**Job:** holds the moving half of a sliding control connector on a breaker that travels 55 mm under a fixed terminal deck.

**Datum:** middle of the row; the mounting seats' plane (y = 0, forward positive); the deck's underside (z = 0).
- Seats for M4 at x = ±100.5, z = −26.5.
- Up to 48 contacts of 0.4 × 1.2 mm strip: 16 groups at 10 mm pitch, three in each at 3.33 mm. Each presses upward with 1.6 N at y = 8; its solder tail ends at y = 16.
- A separate flat cover closes the front, on screws at x = ±84, z = −13.
- The deck has ribs 2.6 mm deep, and a key on each side from x = 84 to 86, 2.2 mm deep, to centre by.
- Screw heads below at z = −31.9; coils in front at y = 43.

**Service:** 230 V and 24 V in one row, with two empty groups between them, 6 A. Pull on the wires must not reach the solder. 3,000 a year.

Forty-eight insulated chambers in a row call for a moulding. Flame-retardant PA6-GF30 is stiff and insulates.

- **Chambers:** 1.9 mm wide at 3.33 mm pitch, which leaves walls of 1.4 mm. They are open to the front and top, so one core forms them and the contacts slide in from the front.
- **Comb:** the walls run on to y = 20, 4 mm past the tails, so that neighbouring joints stay parted.
- **Shelf:** in front of the comb, out to y = 32, a 1.5 mm shelf has 15 slots of 3 × 3.2 mm between the groups. Each group's wires are tied there, and the tie takes the pull.
- **Centring:** a fin on each side passes outside the deck's key with 0.2 mm of play.
- **Mounting:** all 48 contacts press down with 77 N. A 3 mm flange along the back takes that to the seats at both ends.

The part in FreeCAD (millimetres):

```python
"""Control plug. The breaker's half of the control connector, under the terminal deck: a chamber for each contact, and a slotted shelf for the wires' ties.

Drawn in its place in the breaker: y runs rearward, the mounting seats' plane is y = 56 and the deck's underside z = 285."""

import math
import FreeCAD as App
import Part
from FreeCAD import Vector

DRAFT = 0.5
PLATE = 3  # thickness of the flange
SIDES = (-1, 1)
CLEAR = {2.9: 3.2, 3: 3.4, 3.5: 4, 4: 4.5, 5: 5.5, 6: 6.6, 8: 9}  # clearance holes by screw
PILOT = {2.9: 2.3, 3.5: 2.8}  # for thread-forming screws
DECK_Z = 285
SLICE_PITCH = 10
SLOTS_X = [(k - 7.5) * SLICE_PITCH for k in range(16)]
TRACK_PITCH = SLICE_PITCH / 3
TRACKS_X = [(k - 1) * TRACK_PITCH for k in range(3)]
PLUG_SCREWS, PLUG_Y = [(s * 100.5, 258.5) for s in SIDES], 56
PLUG_FRONT, PLUG_FLOOR, PLUG_TOP, PLUG_HALF = 44.5, 264.5, 281.5, 88
PLUG_COVER_SCREWS = [(s * 84, 272) for s in SIDES]
PLUG_COMB, PLUG_CHAMBER = (36, 269), 1.9  # front and top of the walls that part the soldered tails: 6 of creepage
TIE_SHELF, SHELF_TIE_Y, TIE_SLOT = (24, PLUG_FLOOR - 1.7, PLUG_FLOOR - 0.2), 28, (3, 3.2)  # each group's wires are tied to this shelf: its front, underside and top
TIE_SLOTS = [(x + SLICE_PITCH / 2, SHELF_TIE_Y) for x in SLOTS_X[:-1]]
PLUG_KEY, PLUG_FIN = (84, 86), 2.2  # two keys under the deck centre the plug between its fins


def inset(a, b):
    """How far the draft moves a side between y = a and y = b."""
    return abs(b - a) * math.tan(math.radians(DRAFT))


def drafted(x0, x1, z0, z1, a, b):
    """A block of the given size at y = a, its sides drafted inwards up to y = b."""
    t = inset(a, b)
    low, high = (x0, x1, z0, z1), (x0 + t, x1 - t, z0 + t, z1 - t)
    if b < a:
        low, high = high, low
    return Part.makeWedge(low[0], min(a, b), low[2], high[2], high[0],
                          low[1], max(a, b), low[3], high[3], high[1])


def drafted_window(x, z, w, h, a, b):
    return drafted(x - w / 2, x + w / 2, z - h / 2, z + h / 2, a, b)


def rounded(box, thickness, r):
    """The box with its edges across the thickness rounded by r."""
    return box.makeFillet(r, [e for e in box.Edges if abs(e.Length - thickness) < 1e-6])


half, z = PLUG_SCREWS[1]
plate = rounded(Part.makeBox(2 * (half + 5), PLATE, 10.3, Vector(-half - 5, PLUG_Y - PLATE, z - 4.8)), PLATE, 2)

pads = [
    drafted(-PLUG_HALF + 7, PLUG_HALF - 7, PLUG_FLOOR - 2, PLUG_TOP, PLUG_Y, PLUG_FRONT),
    drafted(-PLUG_HALF + 7.2, PLUG_HALF - 7.2, PLUG_FLOOR - 1.8, PLUG_COMB[1], PLUG_FRONT, PLUG_COMB[0]),
]
pads += [drafted_window(x, z, 8, 6, PLUG_Y, PLUG_FRONT) for x, z in PLUG_COVER_SCREWS]
for s in SIDES:
    x0, x1 = sorted((s * (PLUG_KEY[1] + 0.2), s * (PLUG_KEY[1] + 0.2 + PLUG_FIN)))
    pads.append(drafted(x0, x1, PLUG_FLOOR - 2, DECK_Z - 0.6, PLUG_Y, PLUG_FRONT))
pads.append(drafted(8 - PLUG_HALF, PLUG_HALF - 8, TIE_SHELF[1], TIE_SHELF[2], PLUG_COMB[0], TIE_SHELF[0]))
part = plate.multiFuse(pads).removeSplitter()

chambers = [drafted_window(x + u, PLUG_FLOOR + 9.85, PLUG_CHAMBER, 20, PLUG_COMB[0], PLUG_Y - 2) for x in SLOTS_X for u in TRACKS_X]
part = part.cut(chambers)

w, h = TIE_SLOT
depth = TIE_SHELF[2] - TIE_SHELF[1]
slot = rounded(Part.makeBox(w, h, depth, Vector(-w / 2, -h / 2, TIE_SHELF[1])), depth, 0.5)
part = part.cut([slot.translated(Vector(x, y, 0)) for x, y in TIE_SLOTS])

holes = [Part.makeCylinder(CLEAR[4] / 2, PLATE, Vector(x, PLUG_Y - PLATE, z), Vector(0, 1, 0)) for x, z in PLUG_SCREWS]
r = (PILOT[2.9] + 0.1) / 2
holes += [
    Part.makeCone(r, r - inset(PLUG_FRONT, PLUG_Y), PLUG_Y - PLUG_FRONT, Vector(x, PLUG_FRONT, z), Vector(0, 1, 0))
    for x, z in PLUG_COVER_SCREWS
]
part = part.cut(holes)

result = part.removeSplitter()
Part.show(result)
```
